- Middle housing of a 55 mm square servo motor. It holds the stator, takes its torque of 0.7 N m and leads its heat away.
- Datum: the front face.
- Stator core: steel, 50.08 mm outside, 75 mm long, from 9.5 to 84.5 mm. It must sit tight without turning. Its thermistor trips at 130 °C.
- Front flange: pilot 47.96 mm, 3 mm long. Rear housing: face at 94 mm, pilot 49.96 mm, 3 mm long. M3 screws at ±23.5 and ±14.8 mm enter 6 mm at each end.
- Four M5 x 25 screws, heads 8.5 mm across, hold the flange to the machine. They stand on a 63 mm circle with their heads at the front face, and must come out rearward with the motor in place.
- Rotor and stator are 0.4 mm apart.
- The cylinder has a lane 65 mm wide, in a dry hall.
- Annual quantity: 1,000.

One section runs the whole length, so I extrude it in 6061, and the two flutes in each side wall cost nothing per piece. Both bores are then cut in one set-up, which keeps the stator true to the flange that carries the rotor.

The stator bore is 50 mm, 0.08 mm under the core. Heating the body by 100 K opens it by 50 x 0.0000236 x 100 = 0.12 mm, and the core drops in from the rear. It stops on a 1 mm shoulder at 9.5 mm, where the bore narrows to 48 mm for the flange. If body and core both reached 130 °C, aluminium would outgrow steel by about 0.06 mm. That leaves under 0.02 mm of the fit, and an H7 bore may be 0.025 mm oversize, so the fit alone might not hold. The core therefore goes in with retaining compound for 180 °C, which keeps it from turning.

The M5 screws stand at the corners. Scallops 40 mm long clear their heads by 0.5 mm and let them be drawn out backwards. They leave 1.75 mm of wall outside the stator; the flat sides have 2.5 mm.

M3 threads 8 mm deep take the screws at both ends.

CAD program (FreeCAD, mm):

```python
"""Motor body. The stator goes in from the rear, down to a shoulder."""

import math
import FreeCAD as App
import Part
from FreeCAD import Vector


def four(x, y):
    return [(x, y), (-x, y), (-x, -y), (x, -y)]


PITCH = {2.5: 0.45, 3: 0.5, 4: 0.7, 5: 0.8, 6: 1, 8: 1, 10: 1.25, 13: 1, 16: 1, 18: 1, 23: 1, 24: 1}
ENTRY_L, ENTRY_SLOPE = 0.8, math.tan(math.radians(30))  # the mouth of the stator bore
MOTOR_W, MOTOR_R = 55, 3
FLANGE_L = 10
BODY_L = 94
MOTOR_BOLT = 63 / 2 * math.cos(math.radians(45))
SCALLOP_R, SCALLOP_L = 4.75, 40
BODY_FLUTE = [(5.5, 0), (11, 2), (13, 0)]  # place across the face, depth
TIE_BOLTS = four(23.5, 14.8)
TIE_TAP_L = 8
STATOR_D = 50
STATOR_STOP_D = 48
STACK_X = 19.5
CENTRE = [(0, 0)]


def hole(shape, d, z0, z1, spots=CENTRE):
    return shape.cut([Part.makeCylinder(d / 2, abs(z1 - z0), Vector(x, y, min(z0, z1))) for x, y in spots])


def tapped(shape, d, z0, z1, spots=CENTRE):
    """A thread from z0 to z1; its core hole goes two pitches further."""
    shape = hole(shape, d, z0, z1, spots)
    return hole(shape, d - PITCH[d], z1, z1 + math.copysign(2 * PITCH[d], z1 - z0), spots)


def entry(shape, d, z, inward):
    """The lead-in of a bore whose mouth is at z."""
    mouth = d / 2 + ENTRY_L * ENTRY_SLOPE
    return shape.cut(Part.makeCone(mouth, d / 2, ENTRY_L, Vector(0, 0, z), Vector(0, 0, inward)))


def rounded(w, h, r, length, spots=CENTRE):
    """Blocks from z = 0 up, with their upright edges rounded."""
    blocks = []
    for x, y in spots:
        box = Part.makeBox(w, h, length, Vector(x - w / 2, y - h / 2, 0))
        upright = [e for e in box.Edges if e.BoundBox.ZLength > length / 2]
        blocks.append(box.makeFillet(r, upright))
    return blocks


def flutes(shape, width, length):
    """Two flutes in each of the left and right sides of a square section."""
    cutters = []
    for sx, sy in four(1, 1):
        points = [Vector(sx * (width / 2 - depth), sy * y, 0) for y, depth in shape]
        outline = Part.makePolygon(points + points[:1])
        cutters.append(Part.Face(outline).extrude(Vector(0, 0, length)))
    return cutters


def scallops():
    """Room at each corner for a motor screw and its key."""
    straight = MOTOR_W / 2 - MOTOR_BOLT + 0.5
    size, middle = straight + 2 * SCALLOP_R, MOTOR_BOLT + straight / 2
    return rounded(size, size, SCALLOP_R, SCALLOP_L, four(middle, middle))


body = rounded(MOTOR_W, MOTOR_W, MOTOR_R, BODY_L)[0]
body = body.cut(flutes(BODY_FLUTE, MOTOR_W, BODY_L))
body = hole(body, STATOR_STOP_D, 0, BODY_L)
body = body.cut(scallops())
body = hole(body, STATOR_D, STACK_X - FLANGE_L, BODY_L)
body = entry(body, STATOR_D, BODY_L, -1)
body = tapped(body, 3, 0, TIE_TAP_L, TIE_BOLTS)
body = tapped(body, 3, BODY_L, BODY_L - TIE_TAP_L, TIE_BOLTS)

result = body
Part.show(result)
```
